Each of the frame's four lift posts needs a foot that sticks out sideways at the bottom. It carries a small block that steadies the lower end of the lift screw and of a guide rod.

Measure from the post's outer face, at the foot's centre height. The screw stands 30 mm out, the rod 64 mm out, both vertical. The block lies on top of the foot and spans 19 to 75 mm. An M5 screw comes up from below, through foot and block, into the rod. A 2 mm gusset joins the foot's front or rear face to the post.

The screw's thrust is taken at its top end. But if the lift overruns, the foot takes 800 N downward at the rod. With the frame lowered, the ground is 22.5 mm below the centre height. The rover's side limit is 100 mm out. Four a year.

A short cantilever with a flat top and a flat side: a piece of 25 x 25 x 1.5 mm 6061-T6 tube, sawn, drilled in a jig and tumbled. It is 75 mm long, so it supports the whole block and stays 25 mm inside the rover's limit. Its underside clears the ground by 10 mm.

Two 4 mm rivets hold it to the gusset, 13 and 35 mm out. In an overrun the tube bends most at the outer one: 800 N x 29 mm is 23 N m, or 22 MPa. The rivets, 22 mm apart, work harder: the outer one takes up to 1.9 kN. They are therefore stainless steel, which holds about 2.7 kN in shear; an aluminium rivet of this size would fail.

The rod's screw would squeeze the tube flat. Its hole is therefore opened to 8.1 mm in the lower wall, where a crush sleeve is glued in flush for the screw's head to press on.

CAD program (build123d, mm):

```python
"""Lift foot."""

from build123d import *

X, Y, Z = Vector(1, 0, 0), Vector(0, 1, 0), Vector(0, 0, 1)
DOWN = (Align.CENTER, Align.CENTER, Align.MAX)
TUBE, WALL = 25, 1.5
HALF = TUBE / 2
RIVET = 4.1
CLEAR = {3: 3.4, 4: 4.5, 5: 5.5, 6: 6.6, 8: 9}
PILOT = 2.8  # for a 3.5 tapping screw
SLEEVES, GLUE = {5: (CLEAR[5], 8), 6: (CLEAR[6], 10)}, 0.1  # bore and outside of a tube's crush sleeves, and their seat's play
LIFT_POST_Y = 187.5
LIFT_OUT = LIFT_POST_Y + HALF
FOOT_END = 275
ROD_Y = 264
FOOT_RIVETS_Y = (213, 235)
CLIP_OFFSET = 7


def holes(d, spots, way=Z, depth=None):
    """Drills at each spot: right through along way, or depth deep behind the spot."""
    if spots := [Plane(Vector(s), z_dir=way) for s in spots]:
        with Locations(*spots):
            Cylinder(d / 2, depth or 400, align=DOWN if depth else Align.CENTER, mode=Mode.SUBTRACT)


length = FOOT_END - LIFT_OUT
start = LIFT_OUT
side = [(RIVET, FOOT_RIVETS_Y)]
top = [(SLEEVES[5], [ROD_Y])]
side_slots = ()
top_slots = ()
clips = ()
height = TUBE
wall = WALL

with BuildPart() as piece:
    with BuildSketch(Plane.YZ):
        Rectangle(TUBE, height)
        Rectangle(TUBE - 2 * wall, height - 2 * wall, mode=Mode.SUBTRACT)
    extrude(amount=length)
    for way, rows, slots, plane in ((Y, side, side_slots, Plane.XZ), (Z, top, top_slots, Plane.XY)):
        for d, stations in rows:
            spots = [X * (s - start) for s in stations]
            if d in SLEEVES.values():
                d, outside = d
                holes(outside + GLUE, [s - way * HALF for s in spots], -way, wall)
            holes(d, spots, way)
        if slots:
            with BuildSketch(plane):
                for a, b, width in slots:
                    with Locations(((a + b) / 2 - start, 0)):
                        SlotOverall(b - a, width)
            extrude(amount=height, both=True, mode=Mode.SUBTRACT)
    holes(PILOT, [(s - start, -CLIP_OFFSET, -height / 2) for s in clips], -Z, wall)

result = piece.part
```
